2,880 a year: that is what the loader's twelve track wheels need, one piece at each end of each wheel. It keeps mud from the bearing, gives the seal something to run on, and passes the axle's clamping force of up to 45 kN to the bearing's inner ring.

Measure outwards from the bearing's outer face. The axle is 25.01 mm thick. The inner ring is 33.6 mm across on the smaller bearing, and you may touch nothing outside it. A lip seal for a 35 mm shaft lies from 1 to 8 mm. The turning wheel ends at 9 mm. Its bore is 52 mm in twenty places and 62 mm in four, and one piece should serve both. A 1 mm shim fills the last millimetre before the fixed frame at 17 mm. Stones and wet grit pass close by.

One turned piece does three jobs. Free-cutting steel suits it, as thousands are made from bar and nothing is welded. Zinc plating keeps rust off. Untreated, though, the sleeve would be too soft for its seal: this steel has about 150 HB, the zinc on it less, and a lip seal in grit needs at least 55 HRC, or about 560 HB. So the cap is carbonitrided to at least 55 HRC, with a case that is still 0.3 mm deep after grinding. The plater bakes it at about 190 °C, as hydrogen from the bath can crack a hard case. After plating, the sleeve is plunge-ground to 35 mm and Ra 0.2 to 0.8 µm, which also takes the zinc off it. The seal comes packed with grease, which keeps rust off the bare steel under its lips.

The inner face is 32 mm across, so it touches only the bearing's inner ring. It is the smallest section under the clamping force: 45 kN ÷ 305 mm² = 148 MPa. A slope then leads up to the 35 mm sleeve on which the seal runs. The slope also lets the seal's lips slide on without folding. It rises 1.5 mm in 2.6 mm. That is 30° to the axis, and lip seals want 30° at most; a slope 2 mm long would have 37°. The first lip runs at 3 mm, 0.4 mm beyond the slope's end.

From 10 to 16 mm a flange 56 mm across covers the wheel's end with a 1 mm gap. It keeps stones off the seal in the 52 mm bores. In the four 62 mm bores it leaves a ring 3 mm wide open, which is the price of a single part. The bore is 25.2 mm, so the cap slides onto the axle by hand.

The model, in build123d:

```python
"""Dust cap."""

from build123d import *

CAP_L = 16
SEAL_BORE = 35


def outline(corners):
    """A face through corners (x, y) or (x, y, radius)."""
    with BuildSketch() as face:
        Polygon(*[c[:2] for c in corners], align=None)
        for x, y, radius in (c for c in corners if len(c) > 2):
            fillet(face.vertices().sort_by_distance((x, y, 0))[0], radius)
    return face.sketch


def half(profile):
    """The half section (radius, z) of a round piece."""
    return Plane.XZ * outline(profile)


CAP_D, CAP_FLANGE = 56, 10  # the seal runs on the cap's sleeve, and the flange shields it from stones
# the slope stays within 30 degrees for the seal's lips; the cap is carbonitrided and plated, then its sleeve is ground
DUST_CAP = [(12.6, 0), (16, 0), (SEAL_BORE / 2, 2.6), (SEAL_BORE / 2, CAP_FLANGE), (CAP_D / 2, CAP_FLANGE), (CAP_D / 2, CAP_L - 0.5), (CAP_D / 2 - 0.5, CAP_L), (12.6, CAP_L)]
profile = DUST_CAP

with BuildPart() as p:
    revolve(half(profile))

result = p.part
```
